Two of these jaws, closing on each other at z = 0, must stop a blown-in M2 screw by its 3.5 mm head, steady its shank, and let it through when a bit pushes with up to 40 N. With x forward from the pivot and z outward from the screw's axis, the jaw swings on a 3.48 mm pin at z = 6. Its slot is 7 mm wide, with a floor at z = 3 that meets the walls in a 0.5 mm radius, a round end at x = -10 and an open front at x = 10, where a 4 mm screw bore ends and the blow air must escape. The slot's outer face is at z = 9. A 3 mm spring stands at x = -4.5, z = 2.2, and gives 13 N at 5.3 mm length. Walls on the work, 5 mm high, stand 8 mm from the axis. Knocks reach 150 N sideways at the tip. We need 800 a year.

Every screw rubs through this jaw, so I choose O1, milled from flat bar, turned on the nose, hardened right through, then ground where it fits. At 6.92 mm wide it has 0.08 mm of side play.

The head stops on a throat of 45° a side. Ahead of it a 2.1 mm bore, 3 mm long, steadies the shank. The half bore's flanks flare by 22.5°, so a pushed head lifts the jaw and can't wedge between the edges. The head needs about 4.4° of opening, and the sloped tail lands on the floor at 6°.

The nose is a cone of 27° a side. Fully open, it reaches 6.3 mm from the axis 5 mm behind the tip, inside the walls. The step at x = 11 leaves 1 mm for the air, and a 5 mm funnel takes over the screw. A heel 0.02 mm above the floor limits how far a closed pair can rock. The spring's pocket is 3.6 mm wide, with its floor at z = 7.5.

CAD program (FreeCAD, mm):

```python
"""Jaw."""

import math
import FreeCAD as App
import Part
from FreeCAD import Vector

THICK = 18
HALF = THICK / 2
BODY_L = 40
ROOT_R = 0.5  # round the floor of the spring's pocket, as round the slot's
LEAD_IN = 0.3
SLOT_W = 7
FLOOR_Z = 3  # the slot's floor
PIVOT_X = 30
PIVOT_Z = 6
PIVOT_BORE_D = 3.5  # H7 in body and jaws, ground after hardening
SPRING_X = 25.5
JAW_PLAY = 0.08  # the slots are finished on the mill, and move 0.01 in the air quench
JAW_W = SLOT_W - JAW_PLAY
JAW_OPEN = 6  # degrees, where the tail lands on the slot's floor
TAIL_L = 7.5
NOSE_L = 20.3
NOSE_ANGLE = 27  # a side
NOSE_BLEND_R = 2  # between back and nose, polished in by hand
TIP_D = 4.2
TIP_R = 0.5
JAW_EDGE = 0.3
JAW_LEAD_IN = 0.6  # round the underside, clear of the radius in the slot
NOSE_GAP = 1  # between the body's front and the jaw's step: the blow air leaves here and cannot lift the jaws
BELLY_GAP = 0.15  # the underside clears the slot's milled floor
HEEL_X, HEEL_L, HEEL_W = 7, 2, 5.5  # a ground pad over the ground front of the slot's floor
HEEL_GAP = 0.02  # +-0.01: the split faces alone stop a closing pair, and the heels keep its throat to about 0.05 of the bit's axis
RELIEF_R = 1  # at the root of the step
RELIEF_DEPTH = 0.8
POCKET_D, POCKET_Z = 3.6, 7.5  # the spring's pocket and its floor
MOUTH_D = 5  # funnel that takes the screw over from the body
FUNNEL_ANGLE = 30  # a side
PASSAGE_D = 4.2
THROAT_ANGLE = 45  # a side: a dry screw's tip slides down it into the shank bore, and its head is stopped there
FLARE = 22.5  # the half bore's flanks open by so much, so that the head lifts the jaw and cannot wedge between its edges
SHANK_BORE_D = 2.1
SHANK_BORE_L = 3


def tan(degrees):
    return math.tan(math.radians(degrees))


STEP_X = BODY_L + NOSE_GAP - PIVOT_X
RELIEF_X, RELIEF_Z = STEP_X - RELIEF_R, FLOOR_Z + RELIEF_DEPTH - RELIEF_R
LAND_L = TAIL_L - JAW_LEAD_IN  # the tail lands on the floor so far behind the pivot
LAND_Z = PIVOT_Z - (PIVOT_Z - FLOOR_Z) / math.cos(math.radians(JAW_OPEN)) + LAND_L * tan(JAW_OPEN)
BELLY_Z, HEEL_Z = FLOOR_Z + BELLY_GAP, FLOOR_Z + HEEL_GAP
TAIL_SLOPE = (LAND_Z - BELLY_Z) / LAND_L
POCKET_X = SPRING_X - PIVOT_X
FUNNEL_X = STEP_X + (MOUTH_D - PASSAGE_D) / 2 / tan(FUNNEL_ANGLE)
SHANK_X = NOSE_L - SHANK_BORE_L
THROAT_X = SHANK_X - (PASSAGE_D - SHANK_BORE_D) / 2 / tan(THROAT_ANGLE)


def underside(x):
    """Height of a jaw's underside, which rises behind the pivot."""
    return BELLY_Z - min(x, 0) * TAIL_SLOPE


def arc_and_lines(arc, points):
    """Closed wire of an arc through three points and the lines from its end back to its start."""
    lines = Part.makePolygon([arc[2], *points, arc[0]])
    return Part.Wire([Part.Arc(*arc).toShape(), *lines.Edges])


def half_bore(x, d):
    """Section of a jaw's passage at x: an arc between two flared flanks, which run out past the split face."""
    sin, cos = math.sin(math.radians(FLARE)), math.cos(math.radians(FLARE))
    y, z, foot = d / 2 * cos, d / 2 * sin, d / 2 / cos + LEAD_IN * tan(FLARE)
    return arc_and_lines((Vector(x, y, z), Vector(x, 0, d / 2), Vector(x, -y, z)),
                         [Vector(x, -foot, -LEAD_IN), Vector(x, foot, -LEAD_IN)])


# Side view: sloped tail, belly, and the step down to the split face
side_y = -SLOT_W / 2
relief_start = RELIEF_X - math.sqrt(RELIEF_R ** 2 - (BELLY_Z - RELIEF_Z) ** 2)
side_view = arc_and_lines(
    (Vector(relief_start, side_y, BELLY_Z), Vector(RELIEF_X, side_y, RELIEF_Z + RELIEF_R), Vector(STEP_X, side_y, RELIEF_Z)),
    [Vector(x, side_y, z) for x, z in (
        (STEP_X, 0), (NOSE_L, 0), (NOSE_L, HALF), (-TAIL_L - 1, HALF),
        (-TAIL_L - 1, underside(-TAIL_L - 1)), (0, BELLY_Z))])
jaw = Part.Face(side_view).extrude(Vector(0, SLOT_W, 0))

# Round tail, a lead-in round the underside, and the heel
tail_x = JAW_W / 2 - TAIL_L
plan = arc_and_lines(
    (Vector(tail_x, JAW_W / 2, 0), Vector(-TAIL_L, 0, 0), Vector(tail_x, -JAW_W / 2, 0)),
    [Vector(NOSE_L + 1, -JAW_W / 2, 0), Vector(NOSE_L + 1, JAW_W / 2, 0)])
jaw = jaw.common(Part.Face(plan).extrude(Vector(0, 0, HALF))).removeSplitter()
slope = min((f for f in jaw.Faces if isinstance(f.Surface, Part.Plane)), key=lambda f: f.CenterOfMass.x)
jaw = jaw.makeChamfer(JAW_LEAD_IN, sorted(slope.Edges, key=lambda e: e.CenterOfMass.x)[:-1])
heel = Part.makeBox(HEEL_L, HEEL_W, BELLY_Z - HEEL_Z, Vector(HEEL_X, -HEEL_W / 2, HEEL_Z))
jaw = jaw.fuse(heel).removeSplitter()

# Conical nose, rounded at the tip and blended into the back, and the back's broken edge
back_edges = [e for e in jaw.Edges if e.CenterOfMass.z > HALF - 0.01 and e.CenterOfMass.x < NOSE_L - 0.01]
jaw = jaw.makeChamfer(JAW_EDGE, back_edges)
tip_turn = (90 - NOSE_ANGLE) / 2
tip_t = TIP_R * tan(tip_turn)
tip_x, tip_y = NOSE_L - TIP_R, TIP_D / 2 - tip_t
nose = arc_and_lines(
    [Vector(tip_x + TIP_R * math.cos(math.radians(a)), tip_y + TIP_R * math.sin(math.radians(a)), 0)
     for a in (2 * tip_turn, tip_turn, 0)],
    [Vector(NOSE_L, 0, 0), Vector(NOSE_L + 1, 0, 0), Vector(NOSE_L + 1, THICK, 0), Vector(0, THICK, 0),
     Vector(0, TIP_D / 2 + NOSE_L * tan(NOSE_ANGLE), 0)])
jaw = jaw.cut(Part.Face(nose).revolve(Vector(0, 0, 0), Vector(1, 0, 0), 360))
back_edges = [e for e in jaw.Edges if e.CenterOfMass.z > HALF - 0.01]
jaw = jaw.makeFillet(NOSE_BLEND_R, [max(back_edges, key=lambda e: e.CenterOfMass.x)])

# Half of the funnel, head passage, throat and shank bore
stations = (STEP_X, MOUTH_D), (FUNNEL_X, PASSAGE_D), (THROAT_X, PASSAGE_D), (SHANK_X, SHANK_BORE_D), (NOSE_L, SHANK_BORE_D)
jaw = jaw.cut(Part.makeLoft([half_bore(x, d) for x, d in stations], True, True))

# Spring pocket and pivot bore
pocket = Part.makeCylinder(POCKET_D / 2, POCKET_Z - FLOOR_Z, Vector(POCKET_X, 0, FLOOR_Z))
pocket = pocket.makeFillet(ROOT_R, [e for e in pocket.Edges if e.CenterOfMass.z > POCKET_Z - 0.01])
sink_r = POCKET_D / 2 + LEAD_IN + underside(POCKET_X) - FLOOR_Z
jaw = jaw.cut(pocket.fuse(Part.makeCone(sink_r, 0, sink_r, Vector(POCKET_X, 0, FLOOR_Z))))

bore = Part.makeCylinder(PIVOT_BORE_D / 2, JAW_W, Vector(0, -JAW_W / 2, PIVOT_Z), Vector(0, 1, 0))
sink_r = PIVOT_BORE_D / 2 + LEAD_IN
sinks = [Part.makeCone(sink_r, 0, sink_r, Vector(0, side * JAW_W / 2, PIVOT_Z), Vector(0, -side, 0)) for side in (1, -1)]
jaw = jaw.cut(bore.multiFuse(sinks))

result = jaw
Part.show(result)
```
